Until it is installed, a servo motor's shaft end has to be kept clean and safe from scratches, with its key in place, by something that a fitter pulls off by hand. The shaft is 22 mm across and stands 37 mm out of a 25 mm shoulder, whose chamfer leaves a face 23.8 mm across; from 5 to 36 mm beyond that shoulder an 8 mm wide key rises to 14 mm from the axis, and the tip has a 1 mm chamfer. We ship 20,000 motors a year.

The cap must be soft, cheap and slightly elastic, so it is injection moulded in LDPE with a 0.9 mm wall.

Its mouth is 24.8 mm across and rests on the shoulder's face with the inner 0.4 mm of its wall; the rest of the wall stands over the chamfer, and only the channel for the key reaches out beyond the 25 mm. Inside, the bore starts at 23 mm and tapers by 0.5° per side, so it slides on freely and leaves the core easily. That channel covers the key, with room beside and above it.

A tight bore would grip all along and be hard to pull off. Instead, three slender ribs grow toward the closed end and touch the shaft only over about its last 2 mm of full diameter, each by some 0.04 mm. That grip is light and has to be tried in transport. The closed end lies 11 mm beyond the shaft's tip.

The part in build123d (millimetres):

```python
"""Shaft cap."""

import math
from build123d import *

DRAFT = 1
CAP_LENGTH = 49
CAP_D = 24.8
CAP_WALL = 0.9
CAP_RIB = (0.1, 0.78, 37)  # radii at its two ends, length
CAP_DRAFT = 0.5
CAP_CHANNEL = (11.2, 16, 39)  # outside width, reach and length of the channel for the key


def lean(depth, angle=DRAFT):
    return depth * math.tan(math.radians(angle))


def outline(points, plane=Plane.XY):
    """A closed outline through (x, y), or (x, y, radius) where the corner is round."""
    with BuildSketch(plane) as sketch:
        Polygon(*[p[:2] for p in points], align=None)
        for radius in sorted({p[2] for p in points if len(p) == 3}):
            corners = [Vector(p[:2]) for p in points if p[2:] == (radius,)]
            fillet([v for v in sketch.vertices() if any((Vector(v) - c).length < 1e-6 for c in corners)], radius)
    return sketch.sketch


def section(points):
    """Half a section about Z, through (radius, z)."""
    return outline(points, Plane.XZ)


def shaft_cap_body(wall):
    """The cap's outside, or with a wall the room in it."""
    width, reach, length = CAP_CHANNEL
    r, top = CAP_D / 2 - wall, CAP_LENGTH - wall
    with BuildPart() as body:
        revolve(section([(0, 0), (r, 0), (r - lean(top, CAP_DRAFT), top, 1.4 - wall), (0, top)]), Axis.Z)
        with BuildSketch():
            with Locations((reach / 2, 0)):
                RectangleRounded(reach - 2 * wall, width - 2 * wall, 1.8 - wall)
        extrude(amount=length - wall, taper=CAP_DRAFT)
    return body.part


def shaft_cap_room():
    """What the cap's core forms: three tapered ribs are left standing, and grip the shaft's tip."""
    with BuildPart() as room:
        add(shaft_cap_body(CAP_WALL))
        with Locations((0, 0, CAP_LENGTH)), PolarLocations(CAP_D / 2 - CAP_WALL, 3, start_angle=60):
            Cone(*CAP_RIB, align=(Align.CENTER, Align.CENTER, Align.MAX), mode=Mode.SUBTRACT)
    return room.part


with BuildPart() as cap:
    add(shaft_cap_body(0))
    add(shaft_cap_room(), mode=Mode.SUBTRACT)

result = cap.part
```
